One of two facing gripper fingers, which hold upright round stems of 6 to 12 mm; 800 a year. Take the jaw's top and its inner end as datum. The jaw is 19 mm wide, with a 3 mm dowel 17.5 mm back, standing 5 mm high, and an M4 thread 26.5 mm back. The finger's face is level with the jaw's inner end and travels from 6.5 to 0.5 mm off the gripper's centre. Stems are held between 38 and 64 mm up, with as much as 147 N. A fixed cover, 1.5 mm high, reaches 13 mm from the centre. Fixed rails flank the jaw, 2 mm below its top. A light beam crosses the stem 45 mm up, between 2.8 mm fibre tips that reach 12 mm into the fingers' backs; its fibre holder sits 22.5 mm behind the face, with M3 screws 14 and 25 mm to one side, 51.5 mm up. On that side, 31 mm out, an M3 guide screw sits 12.5 mm back and 56.5 mm up.

The seat wears and the rest carries load, so C45 suits: milled, hardened at the seat only, and blackened.

Stems of different size need one seat. A 140 degree V, 2.4 mm deep, sits in a shallow arc of 20 mm radius and touches 6 and 12 mm stems alike on two lines. A 6 mm stem is held with 0.3 mm of travel left.

Below 38 mm the front steps back to 13.5 mm. Shut, it stays 1 mm clear of the cover. The 9 mm by 27 mm column left there bends little.

At the foot, lips 1.5 mm deep embrace the jaw and a reamed hole finds the dowel, so one M4 screw suffices. A push at the very top tips the finger about its toe, 5 mm behind the screw: 147 × 64 / 5 = 1.9 kN, well below the preload of a class 12.9 screw.

An arm to one side carries holder and guide screw; a 3.5 mm hole lets the beam through.

CAD program (build123d, mm):

```python
"""Near finger."""

from dataclasses import dataclass
from functools import cache
from math import radians, tan
from build123d import *

NX = (-1, 0, 0)
PZ = (0, 0, 1)
ON_BASE = (Align.CENTER, Align.CENTER, Align.MIN)
PITCH = {2.5: 0.45, 3: 0.5, 4: 0.7, 5: 0.8, 6: 1}
CLEAR = {3: 3.4, 4: 4.5, 5: 5.5, 6: 6.6}
DRILL_POINT = 140
PRESS = 0.02  # the dowel's hole is reamed so much over size, to slip on
LEAD_IN = 0.5
JAW_X = 9.5
FINGER_X, FINGER_T, FINGER_H, FINGER_BEVEL, BEVEL_END = 13.5, 22.5, 64, 6, 18.5
TOE_L, TOE_H, TOE_SCREW_Y, LIP_H = 31.5, 7.5, 26.5, 1.5
TOE_DOWEL_Y = 17.5
ARM_X, ARM_Y, ARM_Z, WAIST_Y, WAIST_R, NOTCH_X = 31, 8.5, 38, 13.5, 2.3, 12
SEAT_R, SEAT_DEEP, BEAM_Z = 20, 1.7, 45
VEE_ANGLE, VEE_DEEP, VEE_R = 140, 2.4, 2.9  # a V in the seat holds a stem on two lines
HOLDER_X = 8
HOLDER_SCREWS = (6, 17)
HOLDER_SCREW_Z = 6.5
TIP_SCREWS = [(15.5, 59), (15.5, 43)]
GUIDE_AT = (12.5, 56.5)


@dataclass(frozen=True)
class Holes:
    """Like holes. kind: drill, flat (bottomed), ream, tap or sink (90 degree countersink); lead: chamfer at the mouth."""
    kind: str
    d: float
    depth: float
    into: tuple
    at: list
    through: bool = False
    fine: float = 0
    lead: float = 0

    @property
    def pitch(self):
        return self.fine or PITCH[self.d]

    @property
    def pilot(self):
        """Diameter and full depth of the hole that is drilled first."""
        if self.kind == "tap":
            return round(self.d - self.pitch, 1), self.depth + (0 if self.through else round(1.5 * self.pitch + 0.3, 1))
        if self.kind == "ream":
            return round(self.d - 0.2, 1), self.depth
        return self.d, self.depth


def cut_holes(table):
    """Cuts a table of holes into the part that is being built."""
    for h in table:
        with Locations(*[Plane(p, z_dir=h.into) for p in h.at]):
            if h.kind == "sink":
                Cone(h.d / 2, 0, h.d / 2, align=ON_BASE, mode=Mode.SUBTRACT)
                continue
            Cylinder(h.d / 2, h.depth, align=ON_BASE, mode=Mode.SUBTRACT)
            if h.lead:
                Cone(h.d / 2 + h.lead, h.d / 2 - 0.1, h.lead + 0.1, align=ON_BASE, mode=Mode.SUBTRACT)
            if h.kind != "flat" and not h.through:
                d, depth = h.pilot
                if depth > h.depth:
                    Cylinder(d / 2, depth, align=ON_BASE, mode=Mode.SUBTRACT)
                with Locations((0, 0, depth)):
                    Cone(d / 2, 0, d / 2 / tan(radians(DRILL_POINT / 2)), align=ON_BASE, mode=Mode.SUBTRACT)


def outline(points, mode=Mode.ADD):
    """A polygon in the current sketch; a third number rounds that corner."""
    corners = [p[:2] for p in points]
    if sum(a[0] * b[1] - a[1] * b[0] for a, b in zip(corners, corners[1:] + corners[:1])) < 0:
        corners.reverse()
    face = Face(Wire.make_polygon(corners))
    for x, y, r in (p for p in points if len(p) == 3):
        face = face.fillet_2d(r, [face.vertices().sort_by_distance((x, y, 0))[0]])
    add(face, mode=mode)


def block(x, y, z, mode=Mode.ADD):
    """A box in the current part that spans x, y and z."""
    with Locations((sum(x) / 2, sum(y) / 2, sum(z) / 2)):
        Box(*(abs(b - a) for a, b in (x, y, z)), mode=mode)


def finger_holes(side):
    outer = side * FINGER_T
    on_arm = Holes("tap", 4, 7.5, NX, [(ARM_X, *p) for p in TIP_SCREWS]) if side > 0 else Holes("tap", 3, 7, NX, [(ARM_X, -GUIDE_AT[0], GUIDE_AT[1])])
    return [Holes("drill", CLEAR[4], TOE_H, PZ, [(0, side * TOE_SCREW_Y, 0)], True),
            Holes("ream", 3 + PRESS, 6.5, PZ, [(0, side * TOE_DOWEL_Y, 0)], lead=0.3),
            Holes("drill", 3.5, FINGER_T - SEAT_DEEP + 0.5, (0, -side, 0), [(0, outer, BEAM_Z)], True),
            Holes("tap", 3, 6.5, (0, -side, 0), [(HOLDER_X + x, outer, BEAM_Z + HOLDER_SCREW_Z) for x in HOLDER_SCREWS]), on_arm]


def finger(side):
    """side 1 stands on the far jaw, -1 on the near one. Lips and dowel place it; the full grip at the very top asks 1.9 kN of its class 12.9 screw, under a third of the preload."""
    handed = lambda points: [(side * p[0], *p[1:]) for p in points]
    with BuildPart() as part:
        with BuildSketch(Plane.YZ):
            outline(handed([(WAIST_Y, -LIP_H), (TOE_L, -LIP_H), (TOE_L, TOE_H), (FINGER_T, TOE_H), (FINGER_T, FINGER_H), (0, FINGER_H), (0, ARM_Z),
                            (WAIST_Y, ARM_Z, WAIST_R)]))
        extrude(amount=FINGER_X, both=True)
        block((FINGER_X, ARM_X), (0, side * FINGER_T), (ARM_Z, FINGER_H))
        block((NOTCH_X, ARM_X), (0, side * ARM_Y), (ARM_Z, FINGER_H), Mode.SUBTRACT)
        with BuildSketch(Plane.XY.offset(ARM_Z)):
            with Locations((0, side * (SEAT_DEEP - SEAT_R))):
                Circle(SEAT_R)
            wide = VEE_DEEP * tan(radians(VEE_ANGLE / 2))
            outline([(-wide, 0), (wide, 0), (0, side * VEE_DEEP, VEE_R)])
        extrude(amount=FINGER_H - ARM_Z, mode=Mode.SUBTRACT)
        with Locations((0, side * (SEAT_DEEP - SEAT_R), FINGER_H - LEAD_IN)):
            Cone(SEAT_R, SEAT_R + LEAD_IN, LEAD_IN, align=ON_BASE, mode=Mode.SUBTRACT)
        with BuildSketch(Plane.YZ.offset(-FINGER_X)):
            outline(handed([(FINGER_T - FINGER_BEVEL, FINGER_H), (FINGER_T, FINGER_H), (FINGER_T, FINGER_H - FINGER_BEVEL)]))
        extrude(amount=FINGER_X + BEVEL_END, mode=Mode.SUBTRACT)
        block((-JAW_X - 0.03, JAW_X + 0.03), (0, side * TOE_L), (-LIP_H, 0), Mode.SUBTRACT)
        cut_holes(finger_holes(side))
    return part.part


@cache
def make_near_finger():
    return finger(-1)


result = make_near_finger()
```
